Design the piece that ties a drone's leg to the two lower frame rails that meet at it. The leg, a 35 mm square tube with a 1.5 mm wall, runs on down to the ground; measured from its middle and from the rails' underside, it has 5.5 mm cross holes at heights of 6 and 16 mm, one parallel to each rail. The rails are tubes 30 mm wide, 20 mm high and 27 × 17 mm inside; they leave at right angles, end 56 mm from the leg's middle and lie flush with its outer faces. Panels screw through the rails with M4, 10 mm from the end in the outer face and 22 mm from it in the underside, each on the face's middle line, and need threads there. A hard landing can put 1,120 N on one leg. The yearly need is 160.

The leg must pass through and the rails must end on square shoulders, so I mill one piece from 6061-T6 plate.

A 22 mm high collar surrounds the leg with 0.15 mm of play a side and a 3.85 mm wall. Its inside corners are drilled out at 6 mm, because a cutter can't leave them square for the tube. Two M5 bolts cross the leg into threads in the arms of the piece. At 1,120 N they press on a 1.5 mm tube wall with 560 / (2 × 5 × 1.5) = 37 MPa.

Each rail is bonded on a spigot of 26.4 × 16.4 mm, 30 mm long. It is 0.6 mm under the tube's inside and has 1.5 mm chamfers for the tube's corners. The panel screws have their blind M4 threads in it. A pocket 19 mm deep lightens each arm and leaves a 3 mm floor.

CAD program (CadQuery, mm):

```python
"""Lower corner."""

import cadquery as cq

BOTTOM = 115
SQUARE, TUBE_WALL = 35, 1.5          # the post, which is the leg; the lower rails have the same wall
LOW_W, LOW_H = 30, 20                # lower rails
BOND, SPIGOT_CHAMFER = 0.6, 1.5      # a bonded spigot clears the scatter and the inside corners of extruded tube
POST_PLAY = 0.3
LEG = 56
SPIGOT = 30
LOW_FACE = 21.5
LOW_COLLAR_H = 22
SIDE_SCREW_AT = LEG + 10
UNDER_SCREW_AT = LEG + 22
POST_BOLT_Z = (121, 131)
CLEAR = {3: 3.4, 4: 4.5, 5: 5.5, 6: 6.6, 8: 9}
PITCH = {3: 0.5, 4: 0.7, 5: 0.8, 6: 1, 8: 1.25}


def clearance(at, along, thread, depth):
    return at, along, CLEAR[thread], depth, False


def tapped(at, along, thread, depth, blind=False):
    return at, along, thread, depth, blind


def drill(body, holes):
    """Cuts holes into the body; a blind thread's core hole runs on for three pitches."""
    for at, along, d, depth, blind in holes:
        plane = cq.Plane(origin=at, normal=along)
        body = body.cut(cq.Workplane(plane).circle(d / 2).extrude(depth))
        if blind:
            core = cq.Workplane(plane).circle((d - PITCH[d]) / 2).extrude(depth + 3 * PITCH[d])
            body = body.cut(core)
    return body


def both_ways(holes):
    """Holes of a corner piece's x side, and their twins on its y side."""
    swap = lambda v: (v[1], v[0], v[2])
    return [*holes, *((swap(at), swap(along), *sizes) for at, along, *sizes in holes)]


HALF = SQUARE / 2
LOW_MID, LOW_INSIDE, POST_SEAT = HALF - LOW_W / 2, HALF - LOW_W, HALF + POST_PLAY / 2
RELIEF_D, RELIEF_AT = 6, POST_SEAT - 1.8  # drilled in the corners of the post's seat
LOW_PLUG = ((LOW_W - BOND) / 2 - TUBE_WALL, (LOW_H - BOND) / 2 - TUBE_WALL)
LOW_POCKET = (-44, 4.5, 17, 26, 19)  # middle, sizes and depth
LOWER_CORNER_HOLES = [
    *both_ways([tapped((-SIDE_SCREW_AT, LOW_MID + LOW_PLUG[0], LOW_H / 2), (0, -1, 0), 4, 8, True),
                tapped((-UNDER_SCREW_AT, LOW_MID, LOW_H / 2 - LOW_PLUG[1]), (0, 0, 1), 4, 8, True)]),
    clearance((LOW_FACE, 0, POST_BOLT_Z[0] - BOTTOM), (-1, 0, 0), 5, 6),
    tapped((-POST_SEAT, 0, POST_BOLT_Z[0] - BOTTOM), (-1, 0, 0), 5, 22),
    clearance((0, LOW_FACE, POST_BOLT_Z[1] - BOTTOM), (0, -1, 0), 5, 6),
    tapped((0, -POST_SEAT, POST_BOLT_Z[1] - BOTTOM), (0, -1, 0), 5, 22)]

# collar, with the post's seat
part = (
    cq.Workplane("XY")
    .polyline([(LOW_FACE, LOW_FACE), (-LEG, LOW_FACE), (-LEG, LOW_INSIDE), (-LOW_FACE, LOW_INSIDE), (-LOW_FACE, -LOW_FACE),
               (LOW_INSIDE, -LOW_FACE), (LOW_INSIDE, -LEG), (LOW_FACE, -LEG)])
    .close()
    .extrude(LOW_COLLAR_H)
    .edges("|Z")
    .filter(lambda e: abs(e.Center().x + e.Center().y + LOW_FACE - LOW_INSIDE) < 0.01)
    .fillet(5.5)
)
seat = cq.Workplane("XY").rect(2 * POST_SEAT, 2 * POST_SEAT).extrude(LOW_COLLAR_H)
reliefs = (
    cq.Workplane("XY")
    .rarray(2 * RELIEF_AT, 2 * RELIEF_AT, 2, 2)
    .circle(RELIEF_D / 2)
    .extrude(LOW_COLLAR_H)
)
part = part.cut(seat).cut(reliefs)

# spigots, bonded into the lower rails
x_spigot = (
    cq.Workplane("YZ", origin=(-LEG, LOW_MID, LOW_H / 2))
    .rect(2 * LOW_PLUG[0], 2 * LOW_PLUG[1])
    .extrude(-SPIGOT)
    .edges("|X")
    .chamfer(SPIGOT_CHAMFER)
)
y_spigot = (
    cq.Workplane("XZ", origin=(LOW_MID, -LEG, LOW_H / 2))
    .rect(2 * LOW_PLUG[0], 2 * LOW_PLUG[1])
    .extrude(SPIGOT)
    .edges("|Y")
    .chamfer(SPIGOT_CHAMFER)
)
part = part.union(x_spigot).union(y_spigot)

# pockets
along, side, length, width, depth = LOW_POCKET
for x, y, size_x, size_y in ((along, side, length, width), (side, along, width, length)):
    pocket = (
        cq.Workplane("XY", origin=(x, y, LOW_COLLAR_H - depth))
        .rect(size_x, size_y)
        .extrude(depth)
        .edges("|Z")
        .fillet(5.5)
    )
    part = part.cut(pocket)

result = drill(part, LOWER_CORNER_HOLES)
```
